Two small servo motors lie crosswise in a robot's forearm, each driving a toothed belt. I need the plate that holds one motor and lets the belt be tightened; both places take the same plate. Take the motor's axis as datum, with x along the belt.

The motor's flange is 40 square, with a 30 mm pilot 2.5 high and two 4.5 mm screw holes on a diagonal, on a 46 mm circle. It hangs through a window 50 high in a flat cast floor. That floor is 80 high between its side walls and has three M4 threads, at x/z −16/31, 16/31 and 0/−31. The belt's inner edge runs 14 mm above the floor. Rated torque is 0.32 N m on a pulley of 14.3 mm pitch radius. Enclosed, some belt dust. 600 a year.

The rated torque pulls on the belt with only 0.32 / 0.0143 = 22 N. Even with pretension and peaks on top, a flat plate is stiff enough. What sets the thickness is thread: the motor's M4 screws come from behind and need something to bite in. 5 mm of S235 gives them seven turns. With M4 heads on top it rises 9 mm from the floor, 5 below the belt.

It is laser cut, 54 by 74. That bridges the 50 mm window and fits between the walls with 3 mm to spare on each side. The 30.3 mm bore takes the motor's pilot. Three slots, 4.5 wide, let plate and motor slide 2 mm each way along the belt, and the same screws lock them. The two M4 holes are drilled and tapped in a jig, and zinc plating protects the bare steel.

The model, in FreeCAD:

```python
"""Motor plate, drawn flat: the brief's z is y here, and z is the thickness. The motor is screwed to z = 0; the slots let it slide to tighten the belt."""

import math
import FreeCAD as App
import Part
from FreeCAD import Vector

CLEAR = {3: 3.4, 4: 4.5, 5: 5.5, 6: 6.6, 8: 9, 10: 11, 16: 18}


def ring(count, pcd, start=None, centre=(0, 0)):
    angles = [math.radians((180 / count if start is None else start) + 360 * k / count) for k in range(count)]
    return [(centre[0] + pcd / 2 * math.cos(a), centre[1] + pcd / 2 * math.sin(a)) for a in angles]


WRIST_MOTOR = {"pcd": 46, "m": 4, "pilot": 30}
MOTOR_PLATE, MOTOR_PLATE_SPOTS = (54, 74, 5), ((-16, 31), (16, 31), (0, -31))
MOTOR_PLATE_HOLES = ring(2, WRIST_MOTOR["pcd"], 45)


def slot(x, y, length, d, height):
    """A slot along X, with length between the centres of its ends."""
    a, r = length / 2, d / 2
    edges = [
        Part.LineSegment(Vector(x - a, y - r, 0), Vector(x + a, y - r, 0)).toShape(),
        Part.Arc(Vector(x + a, y - r, 0), Vector(x + a + r, y, 0), Vector(x + a, y + r, 0)).toShape(),
        Part.LineSegment(Vector(x + a, y + r, 0), Vector(x - a, y + r, 0)).toShape(),
        Part.Arc(Vector(x - a, y + r, 0), Vector(x - a - r, y, 0), Vector(x - a, y - r, 0)).toShape(),
    ]
    return Part.Face(Part.Wire(edges)).extrude(Vector(0, 0, height))


w, h, t = MOTOR_PLATE
plate = Part.makeBox(w, h, t, Vector(-w / 2, -h / 2, 0))
corners = [e for e in plate.Edges if e.BoundBox.ZLength > t / 2]
plate = plate.makeFillet(4, corners)

cuts = [Part.makeCylinder(WRIST_MOTOR["pilot"] / 2 + 0.15, t)]
cuts += [slot(x, y, 4, CLEAR[4], t) for x, y in MOTOR_PLATE_SPOTS]
# tapped right through, at the thread's full diameter
cuts += [Part.makeCylinder(WRIST_MOTOR["m"] / 2, t, Vector(x, y, 0)) for x, y in MOTOR_PLATE_HOLES]
plate = plate.cut(cuts)

result = plate
Part.show(result)
```
